A servo motor drives a robot's lift through a toothed belt. Design the mount that holds the motor and lets a fitter set the belt's tension. The origin is the motor's axis, at the height of the pillar tops; the driven pulley lies 172.5 mm away along +x.

- Four cast pillars, about 14 mm across at the top, with M6 threads at x = ±26, y = ±62 mm.
- The motor stands on top, shaft down: flange 80 mm square, pilot 70 mm, four clearance holes for M6 on a 90 mm circle at 45°. Nobody can reach its screws from below.
- The belt runs 21.5 mm below the pillar tops and loads the shaft with about 200 N.
- The motor must move at least 3 mm each way, with fine adjustment from the -x side.
- Indoors, no coolant. 500 a year.

The fitter needs three things here: a flat seat, slots, and something to pull against. A laser-cut plate gives all of them without a casting. I choose S235 steel, 6 mm thick, because the motor's M6 screws come from above and must find their threads in the plate itself. Zinc plating keeps off rust.

The plate is 84 x 144 mm. The motor centres in a 70.3 mm hole. The slots lie at y = ±62 mm, outside the 80 mm flange, so their screws stay in reach with the motor on. They allow 3.2 mm each way.

The two rear slots are 8.3 mm wide instead of 6.6 mm. A spacer sleeve round each rear screw fits in them, 8 mm across and 5.5 mm high, so that the screw clamps the plate and not the sleeve. A heavy washer, 17 mm across and 3 mm thick, lies under the head of each of the four slot screws: a bare M6 head is 10 mm across and would bear on less than 1 mm at each side of the wide slots. An M4 jack screw, threaded through the plate's rear edge, bears on each sleeve and draws the plate away from the driven pulley. The two are turned evenly to tighten the belt and keep it square, and then the four slot screws are clamped.

The model, in FreeCAD:

```python
"""Lift plate."""

import math
import FreeCAD as App
import Part
from FreeCAD import Vector

CLEAR = {3: 3.4, 4: 4.5, 5: 5.5, 6: 6.6, 8: 9}


def polar(radius, angle, x=0, y=0):
    return x + radius * math.cos(math.radians(angle)), y + radius * math.sin(math.radians(angle))


def ring(circle, count, start=0, x=0):
    return [polar(circle / 2, start + 360 * k / count, x) for k in range(count)]


def pairs(*points):
    return [(x, side * y) for x, y in points for side in (-1, 1)]


FRAME_80 = {"pilot": 70, "circle": 90, "screw": 6}
MOTOR_PLATE_T = 6
MOTOR_PLATE_W = 144
LIFT_PLATE = 84
SLIDE = 3.2
PAD_Y = 62
JACK_SLOT = 8.3
JACK_D = 4
LIFT_PADS = pairs((-26, PAD_Y), (26, PAD_Y))


def bore(d, low, high, x=0, y=0):
    return Part.makeCylinder(d / 2, high - low, Vector(x, y, low))


def oblong(length, width, corner, height):
    box = Part.makeBox(length, width, height, Vector(-length / 2, -width / 2, 0))
    upright = [e for e in box.Edges if e.BoundBox.ZLength > height / 2]
    return box.makeFillet(corner, upright)


def slot(length, width, height, x, y):
    r = width / 2
    s = length / 2 - r
    edges = [
        Part.LineSegment(Vector(x - s, y - r, 0), Vector(x + s, y - r, 0)),
        Part.Arc(Vector(x + s, y - r, 0), Vector(x + s + r, y, 0), Vector(x + s, y + r, 0)),
        Part.LineSegment(Vector(x + s, y + r, 0), Vector(x - s, y + r, 0)),
        Part.Arc(Vector(x - s, y + r, 0), Vector(x - s - r, y, 0), Vector(x - s, y - r, 0)),
    ]
    wire = Part.Wire([e.toShape() for e in edges])
    return Part.Face(wire).extrude(Vector(0, 0, height))


def plate_slots(pads):
    """The rear pair is wider, for the jack screws' sleeves."""
    slots = []
    for points, width in ((pads[:2], JACK_SLOT), (pads[2:], CLEAR[6])):
        for u, v in points:
            slots.append(slot(width + 2 * SLIDE, width, MOTOR_PLATE_T, u, v))
    return slots


def jack_threads(length, pads):
    """From the plate's rear edge into each rear slot, as (mouth, depth)."""
    return [
        (Vector(-length / 2, v, MOTOR_PLATE_T / 2), u + length / 2 - SLIDE - JACK_SLOT / 2)
        for u, v in pads[:2]
    ]


length = LIFT_PLATE
pads = LIFT_PADS
pilot = FRAME_80["pilot"]
holes = ring(FRAME_80["circle"], 4, 45)

plate = oblong(length, MOTOR_PLATE_W, 5, MOTOR_PLATE_T)
cuts = plate_slots(pads)
cuts.append(bore(pilot + 0.3, 0, MOTOR_PLATE_T))
for x, y in holes:
    cuts.append(bore(FRAME_80["screw"], 0, MOTOR_PLATE_T, x, y))
for tool in cuts:
    plate = plate.cut(tool)
for mouth, depth in jack_threads(length, pads):
    plate = plate.cut(Part.makeCylinder(JACK_D / 2, depth + SLIDE, mouth, Vector(1, 0, 0)))

result = plate
Part.show(result)
```
